Children handle the hinges of this posable robot leg, so the screw head inside each hinge pin has to be covered, yet a teacher must reach it with a small screwdriver and a hex key. The cover closes a printed sleeve 12.5 mm in outside diameter with a 9.5 mm bore, threaded right-hand to 10.7 mm at 1.5 mm pitch with 45° flanks; the screw's head, 7 mm across and 4 mm high, stands 0.15 mm out of the sleeve's mouth. Around it is a 12.8 mm hole in a cheek whose face lies 0.5 mm beyond the mouth at some hinges and 3 mm at others, which the cover may not pass there; printed diameters scatter by 0.3 mm each, and 300 covers are needed a year.

With 0.3 mm of scatter on both diameters, a pressed plug would either drop out or split the sleeve, so the cap screws in. Its core is 9.2 mm and its thread 10.4 mm. That overlaps the sleeve's bore by 0.45 mm a side, and still by 0.15 mm when both pieces print at their loosest; a pair at its tightest binds and must be eased. Two turns, 3 mm of spigot, are enough for a cover that carries no load, and a 45° taper starts the thread.

The head is 12.5 mm across and 2.5 mm high, so it lies 0.5 mm below the farther cheek face and stands 2 mm out of the nearer one, with a 1 mm chamfer. A 7.6 mm hollow clears the screw's head and leaves a 1.4 mm end wall.

A notch in the rim, 2 mm wide and 1 mm deep, takes the screwdriver.

I print it solid in PETG on its outer face, in 0.1 mm layers for the thread. The 45° flanks need no support.

The part in CadQuery (millimetres):

```python
"""Pin cap. Closes the sleeve over the screw's head, along z. Origin on the face that stops on the sleeve."""

import cadquery as cq

PIN_D = 12.5
PIN_L = 49
PIN_CHAMFER = 1
PIN_PLAY = 0.3  # on the diameter, in the cheek and in the sleeve
CAP_X = 22  # from the hinge's middle to the sleeve's mouth, where the cap stops inside the cheek
CAP_PITCH = 1.5
CAP_TURNS = 2
CAP_SPIGOT = CAP_TURNS * CAP_PITCH
CAP_THREAD_H = 0.6  # with 45 degree flanks, which print without support
END_WALL = 1.4  # over the screw's head
NOTCH_W = 2  # in the rim, to turn the cap with a small screwdriver
SLEEVE_BORE = 9.5
CAP_CORE = SLEEVE_BORE - PIN_PLAY
CAP_BORE = 7.6


def thread_turn(core):
    """One turn of the cap's thread, rising from z = 0 on a core of that diameter."""
    crest, flat = core / 2 + CAP_THREAD_H, CAP_PITCH / 2 - CAP_THREAD_H
    flank = CAP_THREAD_H + flat / 3  # it runs on into the core
    helix = cq.Wire.makeHelix(CAP_PITCH, CAP_PITCH, crest)
    return (
        cq.Workplane("XZ")
        .polyline([(crest - flank, -flat / 2 - flank), (crest, -flat / 2),
                   (crest, flat / 2), (crest - flank, flat / 2 + flank)])
        .close()
        .sweep(helix, isFrenet=True)
    )


height = PIN_L / 2 - CAP_X

# Threaded spigot with a 45 degree lead-in
thread = (
    cq.Workplane("XY")
    .pushPoints([(0, 0, -k * CAP_PITCH) for k in range(CAP_TURNS + 2)])
    .eachpoint(thread_turn(CAP_CORE).val())
)
lead_in = cq.Solid.makeCone(
    CAP_CORE / 2, CAP_CORE / 2 + CAP_SPIGOT, CAP_SPIGOT, pnt=cq.Vector(0, 0, -CAP_SPIGOT)
)
spigot = (
    cq.Workplane("XY")
    .circle(CAP_CORE / 2)
    .extrude(-(CAP_SPIGOT + CAP_PITCH))
    .union(thread)
    .intersect(cq.Workplane(obj=lead_in))
)

head = cq.Workplane("XY").circle(PIN_D / 2).extrude(height).faces(">Z").edges().chamfer(PIN_CHAMFER)
bore = (
    cq.Workplane("XY", origin=(0, 0, height - END_WALL))
    .circle(CAP_BORE / 2)
    .extrude(-(height + CAP_SPIGOT))
)
notch = (
    cq.Workplane("XY", origin=(PIN_D / 2, 0, 0))
    .box(2 * PIN_CHAMFER, NOTCH_W, height, centered=(True, True, False))
)

result = spigot.union(head).cut(bore).cut(notch)
```
